- Carries the hinge of a drone's battery lid, hidden under the nose deck.
- Datum: the middle of the hinge pin; y to the tail, z up, mm.
- Frame plate: top face at z = -9, front edge at y = 31, M3 screws from below at (±12.5, 38).
- The thin plastic deck has its underside at z = 6, with M3 screws from above at (±12.5, 2). It must not carry the hinge's moment.
- The lid's curved neck is 11 wide and turns on a 3 × 20 coiled pin. Shut, it runs from straight below the pin round to its rear, 26 from the axis. At 95° open, its 5 mm arm must come to rest on the bracket.
- Pin friction of about 0.5 N m holds the lid open.
- Two stays, cords from the lid to the deck, come taut at 95° and take any push beyond it.
- At x = ±10 the nose wall leaves 6 mm ahead of the pin.
- Outdoors; 100 a year.

The moment has to reach the frame plate, whose edge lies 31 mm behind the pin. So the bracket is one piece of milled 6061, with two rails that run back over the plate to y = 47. Ears at y = 38 take the plate's screws. From the plate's edge to these screws is 7 mm, so 0.5 N m pulls them with 71 N together, which two M3 threads carry easily.

A slot 11.2 mm wide runs the full length and is open below, because the neck swings through it. The cheeks left on each side are 4.4 mm thick and hold the pin, which turns in them with friction.

In front, a 2 mm bridge joins the cheeks above the slot. Its lower rear edge, at y = 13 and z = 4, is where the open neck comes to rest. Two 4 mm wings beside it take the deck's screws, so the deck only lies on the bracket.

CAD program (CadQuery, mm):

```python
"""Hinge bracket. About the lid's pin. Its rails lead the hinge's moment into the upper plate, and the nose deck only lies on it.
The open lid rests on the bridge over the slot; a push beyond it goes into the stays."""

import cadquery as cq

ARM_Z = 305
SHEET = 1.5
WALL = 1.2
PLATE_GAP = 30
TOP_POST = 15
UPPER_Z = ARM_Z + PLATE_GAP / 2
UPPER_TOP_Z = UPPER_Z + SHEET
DECK_Z = UPPER_TOP_Z + TOP_POST + WALL
PIVOT_Y = -153
PIVOT_Z = 330.5
DECK_SCREW_X = 12.5
DECK_SCREW_Y = -151
GOOSE_W = 11
BRACKET_TOP, BRACKET_FRONT, BRACKET_SLOT = DECK_Z - WALL - PIVOT_Z, -4, GOOSE_W + 0.2
BRACKET_HALF, BRACKET_WING, BRACKET_BRIDGE, BRACKET_REAR, LID_PIN = 10, 4, 2, 13, (3, 20)
BRACKET_SOLE, BRACKET_RAIL, BRACKET_END, RAIL_SCREW_Y = UPPER_TOP_Z - PIVOT_Z, 6, 47, -115  # two rails stand on the upper plate
DECK_HOLES = [(s * DECK_SCREW_X, DECK_SCREW_Y) for s in (1, -1)]
RAIL_HOLES = [(x, RAIL_SCREW_Y) for x, _ in DECK_HOLES]


def bracket_plate(screw_y, bottom, top):
    """The hinge bracket's outline from bottom to top, with a pair of ears at screw_y."""
    plane = cq.Workplane("XY", origin=(0, 0, bottom))
    ears = plane.center(0, screw_y - PIVOT_Y).slot2D(2 * DECK_SCREW_X + 7, 7).extrude(top - bottom)
    return (
        plane.center(0, (BRACKET_END + BRACKET_FRONT) / 2)
        .rect(2 * BRACKET_HALF, BRACKET_END - BRACKET_FRONT)
        .extrude(top - bottom)
        .union(ears)
        .edges("|Z")
        .edges(cq.selectors.BoxSelector(
            (-BRACKET_HALF - 0.1, BRACKET_FRONT + 0.1, bottom - 1),
            (BRACKET_HALF + 0.1, BRACKET_END - 0.1, top + 1),
        ))
        .fillet(2.2)
    )


top = BRACKET_TOP
sole = bracket_plate(RAIL_SCREW_Y, BRACKET_SOLE, top)
wings = bracket_plate(DECK_SCREW_Y, top - BRACKET_WING, top)

above_rails = cq.Workplane("XY", origin=(0, BRACKET_REAR, BRACKET_SOLE + BRACKET_RAIL)).box(
    40, BRACKET_END, 20, centered=(True, False, False)
)
slot = cq.Workplane("XY", origin=(0, 0, top - BRACKET_BRIDGE - 20)).box(
    BRACKET_SLOT, 2 * BRACKET_END, 20, centered=(True, True, False)
)
screws = (
    cq.Workplane("XY")
    .pushPoints([(x, y - PIVOT_Y) for x, y in DECK_HOLES + RAIL_HOLES])
    .circle(1.5)  # M3
    .extrude(10, both=True)
)
pin = cq.Workplane("YZ").circle(LID_PIN[0] / 2).extrude(LID_PIN[1] / 2, both=True)  # H12: the coiled pin turns in the cheeks with friction

result = sole.union(wings).cut(above_rails).cut(slot).cut(screws).cut(pin)
```
